- The soft foot of a drone's landing skid; two sit on each skid.
- The skid is a carbon tube, 10 mm outside. Measured from its middle, a clamp ends at 20 mm and an end cap begins at 132 mm.
- The tube's axis should run 12 mm above the ground.
- Each foot takes about 43 N in a hard landing, on grass, gravel or concrete.
- It must stay put without glue, and a dealer must be able to pull it off and fit a new one.
- 2,000 a year.

Foam cushions the landing and weighs next to nothing. An outside diameter of 24 mm sets the tube's axis 12 mm up and leaves 7 mm of foam beneath it.

The bore is 9 mm on a 10 mm tube. That stretch grips the skid without glue, and the sleeve can still be pushed on and pulled off by hand.

At 105 mm long, it fills most of the free length, spreads the load and leaves a few millimetres for placing it. Five grooves, 2 mm wide and 1.5 mm deep, divide the surface into six ribs, and the ends are chamfered by 1.5 mm.

The sleeve is foamed in a two-part mould that is split along its length. A rod through the middle forms the bore; it is held at both ends so that it stays central. The grooves run round the sleeve, so they open freely with the two halves.

The model, in build123d:

```python
"""Foam sleeve. The skid's axis is z, and z = 0 is the sleeve's inner end, which sits 26 mm from the skid's middle."""

from build123d import *

FOAM_D = 24
FOAM_L = 105
FOAM_BORE = 9
FOAM_RIBS, FOAM_GROOVE_W, FOAM_GROOVE_DEPTH, FOAM_EDGE = 6, 2, 1.5, 1.5
UP = (Align.CENTER, Align.CENTER, Align.MIN)


def foam_grooves():
    return [FOAM_L * k / FOAM_RIBS for k in range(1, FOAM_RIBS)]


with BuildPart() as sleeve:
    Cylinder(FOAM_D / 2, FOAM_L, align=UP)
    chamfer(sleeve.edges().filter_by(GeomType.CIRCLE), FOAM_EDGE)
    with BuildSketch(Plane.XZ), Locations(*[(FOAM_D / 2, z) for z in foam_grooves()]):
        Rectangle(2 * FOAM_GROOVE_DEPTH, FOAM_GROOVE_W)
    revolve(mode=Mode.SUBTRACT)
    Hole(FOAM_BORE / 2)

result = sleeve.part
```
